A transformer's coil is wound on this part, which then slides onto the core and carries the terminals. Datum: x from the core's middle, y outward from its front and rear faces, z up from the windows' top.

- Core: leg 50 x 47.5 mm, windows 25 x 75 mm; a bar closes them above.
- Coil: 68.3 mm high, built out 20.3 mm from the leg's sides and 23.5 mm at front and rear. Sleeved leads, about 2 mm wide, rise at x = ±3.75 and ±18.75, y = 3 to 22.
- Terminals at x = ±7.5 and ±22.5. Each plugs down with two prongs, 5.7 mm wide and 7.5 mm apart, at y = 2.3 to 5.5. It seats at z = 20, catches at z = 10 and leans on y = 6.7 down to z = 9.
- Each terminal takes 60 N upward at y = 28 and 100 N downward at y = 22.
- 420 V against an earthed core; 120 °C; resin impregnation.
- 20,000 a year.

One moulding in PA6-GF30 V0 holds the wire, insulates it from the core and carries the terminals. The glass keeps it stiff when hot.

- **Tube.** The bore is 50.5 x 48 mm at mid-height and opens by 0.5° towards both ends, so the mould's slides can draw each way. The wall is about 2 mm there. Outside corners of 2.5 mm radius spare the wire a sharp bend.
- **Flanges.** They stand 68.5 mm apart and reach 28 mm from the core's face, 4.5 mm past the coil.
- **Lead slots.** Eight slots a side, 3 mm wide, are open at the rim, so leads are laid in and not threaded.
- **Ribs.** The slots leave fingers only 4.5 mm wide. A rib on each stiffens it, then rises to y = 6.7, where it backs a terminal when a button is pushed.
- **Pockets.** They are 6.3 mm wide and open below, so the prongs can catch under their outer wall. The row has 14 a side.
- **Back wall.** It is 1.4 mm thick at its foot and thins with the draft, so 1.1 to 1.2 mm of plastic separates the pockets from the earthed bar.

CAD program (build123d, mm):

```python
"""Bobbin. X and Z are the brief's, but Y counts from the core's middle: the brief's y = 0 lies at Y = FACE and -FACE."""

from math import radians, tan
from build123d import *

DRAFT = 0.5
SLOPE = tan(radians(DRAFT))
CORE_W = 150
STACK = 47.5
TONGUE = CORE_W / 3
WINDOW_H = CORE_W / 2
FACE = STACK / 2
BORE_PLAY, TUBE_WALL, TUBE_R = 0.5, 2.2, 2.5  # EI 150 bobbin
FLANGE_W, FLANGE_Y, FLANGE_T, FLANGE_R, END_PLAY = 99, 28, 3, 12, 0.5
ROOT_Z, LOW_Z = -END_PLAY - FLANGE_T / 2, FLANGE_T / 2 - WINDOW_H  # the lower flange stands on the windows' floor
MID_Z = (ROOT_Z + LOW_Z) / 2
PITCH, SLOTS, SLOT_W, FINGER_R = 7.5, 8, 3, 1.8
WALL_Y, WALL_T, WALL_W, WALL_TOP, WALL_R = 0.6, 1.4, 107.4, 22.3, 3
NECK_W, WING_Z, LEDGE_T, COLLAR_H = 88, 1, 1.3, 4
POCKETS, POCKET_W, POCKET_Y, POCKET_FACE, POCKET_Z, POCKET_TOP = 14, 6.3, 5.5, 6.5, 10, 20
RIBS, RIB_T, RIB_FACE, RIB_TIP, RIB_KNEE, RIB_R = 11, 1.6, 6.7, 24.5, 3.7, 5
OVER_TUBE = (TUBE_WALL, 0)


def span(u0, u1, v0, v1, mode=Mode.ADD):
    """A rectangle of the open sketch, by its sides."""
    Polygon((u0, v0), (u1, v0), (u1, v1), (u0, v1), align=None, mode=mode)


def drafted(width, y0, y1, z0, z1, xs=(0,)):
    """Blocks centred on xs that narrow by the draft from z0 to z1."""
    with BuildPart(mode=Mode.PRIVATE) as blocks:
        with BuildSketch(Plane.XY.offset(z0)):
            with Locations(*[(x, (y0 + y1) / 2) for x in xs]):
                Rectangle(width, y1 - y0)
        extrude(amount=z1 - z0, taper=DRAFT)
    return blocks.part


def round_leg(distance, bulge):
    """The outline at a distance from the centre leg; its sides follow the tube's draft."""
    x, y = TONGUE / 2 + distance, FACE + distance + bulge
    end = x - y * SLOPE
    with BuildSketch(mode=Mode.PRIVATE) as outline:
        Polygon((x, 0), (end, y), (-end, y), (-x, 0), (-end, -y), (end, -y), align=None)
        fillet([v for v in outline.vertices() if abs(v.Y) > FACE], TUBE_R + distance + bulge - TUBE_WALL)
    return outline.sketch


root = FACE + WALL_Y + WALL_T / 2
wall = (FACE + WALL_Y, FACE + WALL_Y + WALL_T)
row = POCKETS * PITCH
with BuildPart() as bobbin:
    # ribs that sweep from the pockets down on to the fingers
    with BuildSketch(Plane.YZ) as rib:
        Polygon((root, ROOT_Z), (FACE + RIB_TIP, ROOT_Z), (FACE + RIB_FACE, RIB_KNEE),
                (FACE + RIB_FACE, POCKET_TOP), (root, POCKET_TOP), align=None)
        fillet(rib.vertices().group_by(Axis.Y)[1], RIB_R)
    extrude(amount=row / 2, both=True)
    with BuildSketch(Plane.XZ.offset(-root)):
        with GridLocations(PITCH, 0, RIBS, 1):
            Rectangle(RIB_T, 2 * WALL_TOP)
    extrude(amount=-RIB_TIP, taper=DRAFT, mode=Mode.INTERSECT)
    # short ribs and a ledge on each wing
    with BuildSketch(Plane.XZ.offset(-root)):
        for x in (row / 2 - PITCH, row / 2):
            span(x - RIB_T / 2, x + RIB_T / 2, WING_Z, WALL_TOP)
        span(NECK_W / 2, row / 2, WING_Z, WING_Z + LEDGE_T)
        mirror(about=Plane.YZ)
    extrude(amount=root - FACE - RIB_FACE, taper=DRAFT)
    split(bisect_by=Plane.XY.offset(POCKET_TOP), keep=Keep.BOTTOM)
    # terminal pockets, open at both ends
    with BuildSketch(Plane.YZ):
        span(root, FACE + POCKET_FACE, POCKET_Z, POCKET_TOP)
    extrude(amount=row / 2, both=True)
    pockets = [(i + 0.5) * PITCH - row / 2 for i in range(POCKETS)]
    add(drafted(POCKET_W, FACE, FACE + POCKET_Y, POCKET_TOP, POCKET_Z, pockets), mode=Mode.SUBTRACT)
    # wall against the I stack, and collar against the E stack
    add(drafted(WALL_W, *wall, WING_Z, WALL_TOP))
    fillet(bobbin.edges().group_by(Axis.Z)[-1].filter_by(Axis.Y), WALL_R)
    with BuildSketch(Plane.YZ):
        span(*wall, ROOT_Z, WING_Z)
    extrude(amount=NECK_W / 2, both=True)
    add(drafted(NECK_W, *wall, LOW_Z, LOW_Z - COLLAR_H))
    # flanges; lead slots part the upper one into fingers
    with BuildSketch(Plane.XZ):
        with Locations((0, ROOT_Z), (0, LOW_Z)):
            Rectangle(FLANGE_W, FLANGE_T)
    extrude(amount=-FACE - FLANGE_Y, taper=DRAFT)
    fillet(bobbin.edges().filter_by(Axis.Z).group_by(Axis.Y)[-1], FLANGE_R)
    with BuildSketch(Plane.XZ.offset(-FACE - FLANGE_Y)):
        with Locations((0, ROOT_Z)), GridLocations(PITCH, 0, SLOTS, 1):
            Rectangle(SLOT_W, FLANGE_T + WING_Z)
    extrude(amount=FLANGE_Y - TUBE_WALL, taper=DRAFT, mode=Mode.SUBTRACT)
    fillet(bobbin.edges().filter_by(Axis.Z).group_by(Axis.Y)[-1], FINGER_R)
    mirror(about=Plane.XZ)
    # tube, cored from both ends
    with BuildSketch(Plane.XY.offset(MID_Z)):
        add(round_leg(*OVER_TUBE))
    extrude(amount=ROOT_Z - MID_Z, both=True)
    with BuildSketch(Plane.XY.offset(MID_Z)):
        Rectangle(TONGUE + BORE_PLAY, STACK + BORE_PLAY)
    extrude(amount=WINDOW_H / 2, both=True, taper=-DRAFT, mode=Mode.SUBTRACT)

result = bobbin.part
```
